In the shoulder joint of a robot arm, this housing holds the fixed toothed ring of a strain wave gear and is also the pivot on which the arm turns. All depths run inward from the outer land of a 9 mm cheek with a 90 mm bore: the toothed ring (85 mm diameter, 10 wide, sixteen screws M4 on 75) seats at 13 mm with an 85 mm seal flange on top of it, the flexing cup of 63.5 mm turns inside and is bolted to the arm at 37 mm, and the arm's bearing, 80 mm bore and 10 wide, lies at 26 to 36 mm. The land reaches 53 mm from the axis but only 46 at two opposite bosses, the gear's grease must not leak out, loads are 137 N m of torque and 1.45 kN on the bearing, and 1,200 are needed a year.

Putting the bearing round the flexing cup, not beside it, keeps the joint narrow. The inner end is a 79.99 mm journal with a 66 mm bore, which clears the cup and leaves a 7 mm wall. The journal is 0.01 mm under size, so it enters the bearing by hand.

The toothed ring and the seal flange share one 85.01 mm bore, which centres both. Only 2.45 mm of wall remains between it and the cheek's bore, one reason for steel. A recess 1.15 mm deep under the ring squeezes a 1.5 mm O-ring by 23% and holds the grease in.

The 5 mm flange has two flats, 91.4 mm apart, to pass the bosses. Twelve M4 screws stand in two groups of six on a 97 mm circle; at 4 kN each they hold 12 × 4 × 0.15 × 48.5 = 350 N m. The piece is turned from C45 bar, milled and blackened.

The model, in build123d:

```python
"""J2 spline housing.

z runs outward along the joint's axis from the arm's middle plane. The cheek's outer land is at z = 70, so a depth of 13 mm is z = 57.
"""

import math
from collections import namedtuple
from build123d import *

WIDE_FIT = 0.1  # off the diameter of a large pilot
GEAR_FIT = 0.01  # H6/h5 on the pilots that centre a strain wave gear
PUSH_FIT = 0.01  # g5 on the journals that pin a joint: they go into their inner rings by hand, and no press force crosses the balls
LEAD, SHORT_LEAD = 0.5, 0.3  # lead-in chamfers
PITCH = {2: 0.4, 2.5: 0.45, 3: 0.5, 4: 0.7, 5: 0.8, 6: 1, 8: 1.25, 10: 1.5}
CLEAR = {2: 2.4, 2.5: 2.9, 3: 3.4, 4: 4.5, 5: 5.5, 6: 6.6, 8: 9}
Side = namedtuple("Side", "name plane way")
TOP = Side("top", Plane.XY, 1)
CENTRE = (0, 0)
CUT = Mode.SUBTRACT
Flat = namedtuple("Flat", "name side level shape height", defaults=[4])
Contour = namedtuple("Contour", "name side level shape height")
Bore = namedtuple("Bore", "name side level at d depth fit lead", defaults=[False, LEAD])
SealLead = namedtuple("SealLead", "name side level at d depth angle", defaults=[30])  # the cone by which an O-ring enters a bore
Holes = namedtuple("Holes", "name side level points d depth kind through", defaults=["drill", False])
Turned = namedtuple("Turned", "start outside inside grooves cuts bore_grooves lead", defaults=[(), (), (), (), LEAD])


def plane_at(side, level, at=CENTRE, turn=0):
    """The plane at a level of a side, its z pointing outward."""
    p, a = side.plane, math.radians(turn)
    origin = p.origin + p.x_dir * at[0] + p.y_dir * at[1] + p.z_dir * (side.way * level)
    return Plane(origin, p.x_dir * math.cos(a) + p.y_dir * math.sin(a), p.z_dir * side.way)


def polar(r, angle, at=CENTRE):
    return at[0] + r * math.cos(math.radians(angle)), at[1] + r * math.sin(math.radians(angle))


def bearing_to(a, b):
    return math.degrees(math.atan2(b[1] - a[1], b[0] - a[0]))


def bolt_circle(pcd, count, start=0, at=CENTRE):
    return [polar(pcd / 2, start + 360 * k / count, at) for k in range(count)]


def disc(d, at=CENTRE):
    return [(*at, d / 2)]


def arcs(shape, inset=0):
    """Centre, signed radius, first normal and sweep of each arc of a shape that is shrunk by inset."""
    if len(shape) == 1:
        return [(shape[0][:2], shape[0][2] - inset, 0, 360)]
    normals = [bearing_to(a, b) - math.degrees(math.acos((a[2] - b[2]) / math.dist(a[:2], b[:2])))
               for a, b in zip(shape, shape[1:] + shape[:1])]
    result = []
    for (u, v, r), first, last in zip(shape, normals[-1:] + normals, normals):
        sweep = (last - first) % 360 if r > 0 else -((first - last) % 360)
        radius = max(r - inset, 0.4) if r > 0 else min(r - inset, -0.4)
        shift = (r - inset - radius) / math.cos(math.radians(sweep / 2))
        result.append((polar(shift, first + sweep / 2, (u, v)), radius, first, sweep))
    return result


def section(side, level, shape, inset=0):
    """The sketch of a shape at a level."""
    runs = [[polar(r, first + sweep * k / 2, at) for k in range(3)] for at, r, first, sweep in arcs(shape, inset)]
    if len(shape) == 1:
        edges = [Edge.make_circle(shape[0][2] - inset, Plane((*shape[0][:2], 0)))]
    else:
        edges = [edge for run, following in zip(runs, runs[1:] + runs[:1])
                 for edge in (Edge.make_three_point_arc(*run), Edge.make_line(run[2], following[0]))]
    return Face(Wire(edges)).moved(side.plane.offset(side.way * level).location)


def prism(side, shape, low, high, inset=0, mode=Mode.ADD):
    extrude(section(side, low, shape, inset), amount=high - low, dir=side.plane.z_dir * side.way, mode=mode)


def spun(points, side=TOP, at=CENTRE, mode=Mode.ADD):
    """A revolve of (radius, level) points."""
    plane = plane_at(side, 0, at)
    profile = Face(Wire.make_polygon([plane.origin + plane.x_dir * r + plane.z_dir * z for r, z in points]))
    revolve(profile, axis=Axis(plane.origin, plane.z_dir), mode=mode)


def sleeve(outer, inner, low, high, mode=Mode.ADD):
    spun([(inner / 2, low), (outer / 2, low), (outer / 2, high), (inner / 2, high)], mode=mode)


def tap_drill(d):
    return 6.8 if d == 8 else round(d - PITCH[d], 2)


def drill_depth(holes):
    """How deep the drill's full diameter goes."""
    if holes.kind == "tap":
        return holes.depth + (0.5 if holes.through else 2.5 * PITCH[holes.d])
    return holes.depth + (0.5 if holes.through else 1 if holes.kind == "ream" else 0)


def hole_profile(cut):
    r = cut.d / 2
    if isinstance(cut, Bore):
        mouth = [(r + cut.lead, 0), (r, -cut.lead)] if cut.fit else [(r, 0)]
        return [(0, 0), *mouth, (r, -cut.depth), (0, -cut.depth)]
    if isinstance(cut, SealLead):
        return [(0, 0), (r + cut.depth * math.tan(math.radians(cut.angle)), 0), (r, -cut.depth), (0, -cut.depth)]
    if cut.kind == "sink":
        return [(0, 0), (r, 0), (0, -r)]
    if cut.through or cut.kind == "flat":
        return [(0, 0), (r, 0), (r, -cut.depth), (0, -cut.depth)]
    core, deep = {"tap": tap_drill, "ream": lambda d: d - 0.2, "drill": float}[cut.kind](cut.d) / 2, drill_depth(cut)
    step = [(core, -cut.depth), (core, -deep)] if core < r else []
    return [(0, 0), (r, 0), (r, -cut.depth), *step, (0, -deep - core * math.tan(math.radians(20)))]


def machine(cuts):
    """Cuts the machined features: flats and contours one by one, then all bores and holes."""
    holes = []
    for cut in cuts:
        if isinstance(cut, Flat):
            prism(cut.side, cut.shape, cut.level, cut.level + cut.height, mode=CUT)
        elif isinstance(cut, Contour):
            waste = section(cut.side, cut.level, disc(400)) - section(cut.side, cut.level, cut.shape)
            extrude(waste, amount=cut.height, dir=cut.side.plane.z_dir * cut.side.way, mode=CUT)
        else:
            hole = Solid.revolve(Face(Wire.make_polygon([(r, 0, z) for r, z in hole_profile(cut)])), 360, Axis.Z)
            points = cut.points if isinstance(cut, Holes) else [cut.at]
            holes += [hole.moved(plane_at(cut.side, cut.level, p).location) for p in points]
    if holes:
        add(holes, mode=CUT)


def turned_profile(piece):
    """The (radius, level) outline of a turned piece, its outer corners chamfered."""
    def stairs(steps):
        starts = [piece.start] + [end for _, end in steps]
        return [(d / 2, z) for (d, end), start in zip(steps, starts) for z in (start, end)]

    corners = stairs(piece.outside) + stairs(piece.inside or [(0, piece.outside[-1][1])])[::-1]
    points = []
    for a, b, c in zip(corners[-1:] + corners, corners, corners[1:] + corners[:1]):
        shortest = min(math.dist(a, b), math.dist(b, c))
        outer = (b[0] - a[0]) * (c[1] - b[1]) > (b[1] - a[1]) * (c[0] - b[0])
        if outer and shortest < 0.35:  # a step too low for a shoulder becomes a cone
            points.append(polar(0.8, bearing_to(b, max(a, c, key=lambda p: math.dist(p, b))), b))
        elif outer and b[0] and shortest > 0.85:
            size = piece.lead if shortest > 2.4 else SHORT_LEAD
            points += [polar(size, bearing_to(b, a), b), polar(size, bearing_to(b, c), b)]
        else:
            points.append(b)
    return [(round(r, 3), round(z, 3)) for r, z in points]


def grown(shape, by):
    return [(*at, r) for at, r, _, _ in arcs(shape, -by)]


def barrel(r, flat, corner):
    """A circle with two flats along u."""
    u = math.sqrt((r - corner + 0.02) ** 2 - (flat - corner) ** 2)
    v = flat - corner
    return [(0, 0, r), (u, v, corner), (-u, v, corner), (0, 0, r), (-u, -v, corner), (u, -v, corner)]


Gear = namedtuple("Gear", "od width pcd count screw teeth_d cup boss boss_t bore boss_pcd boss_count boss_screw boss_turn dowels spigot", defaults=[0, (), 0])
GEAR_25 = Gear(85, 10, 75, 16, 4, 63.5, 24, 46, 3, 24, 35, 8, 6)
Bearing = namedtuple("Bearing", "bore od width")
J2_BEARING = Bearing(80, 100, 10)
O_RING = 1.5
O_GROOVE_DEPTH = 1.15


def cup_room(gear):
    """The bore round a flexspline; also the inside diameter of the O-rings on the circular spline."""
    return round(gear.teeth_d + 2.4)


def spline_holes(gear):
    return bolt_circle(gear.pcd, gear.count)


J2_WALL = 70
J2_SEAT = 57
J2_PILOT = 90
J2_FLANGE = barrel(53.2, 46.2, 6.5)
J2_FLANGE_SCREWS = [polar(48.5, middle + 18 * k - 45) for middle in (0, 180) for k in range(6)]


def flange_cuts(wall, t, shape, screws, screw):
    return [Contour("flange", TOP, wall - 0.5, grown(shape, -0.5), t + 0.5), Holes("flange screws", TOP, wall + t, screws, CLEAR[screw], t, through=True)]


def spline_housing(gear, seat, bearing, pilot, wall, flange_d, t, shape, screws, screw):
    start = seat - gear.cup + 1
    outside = [(bearing.bore - PUSH_FIT, start + bearing.width), (bearing.bore + 6, start + bearing.width + 1), (pilot - WIDE_FIT, wall), (flange_d, wall + t)]
    taps = Holes("spline screws", TOP, seat, spline_holes(gear), gear.screw, gear.screw + 2.2, "tap")
    inside = [(cup_room(gear), seat - O_GROOVE_DEPTH), (cup_room(gear) + 2 * O_RING, seat), (gear.od + GEAR_FIT, wall + t)]
    return Turned(start, outside, inside, cuts=[*flange_cuts(wall, t, shape, screws, screw), taps])


J2_HOUSING = spline_housing(GEAR_25, J2_SEAT, J2_BEARING, J2_PILOT, J2_WALL, 107, 5, J2_FLANGE, J2_FLANGE_SCREWS, 4)
piece = J2_HOUSING

with BuildPart() as part:
    spun(turned_profile(piece))
    for d, low, high in piece.grooves:
        sleeve(d + 6, d, low, high, mode=CUT)
    for d, low, high in piece.bore_grooves:
        prism(TOP, disc(d), low, high, mode=CUT)
    machine(piece.cuts)

result = part.part
```
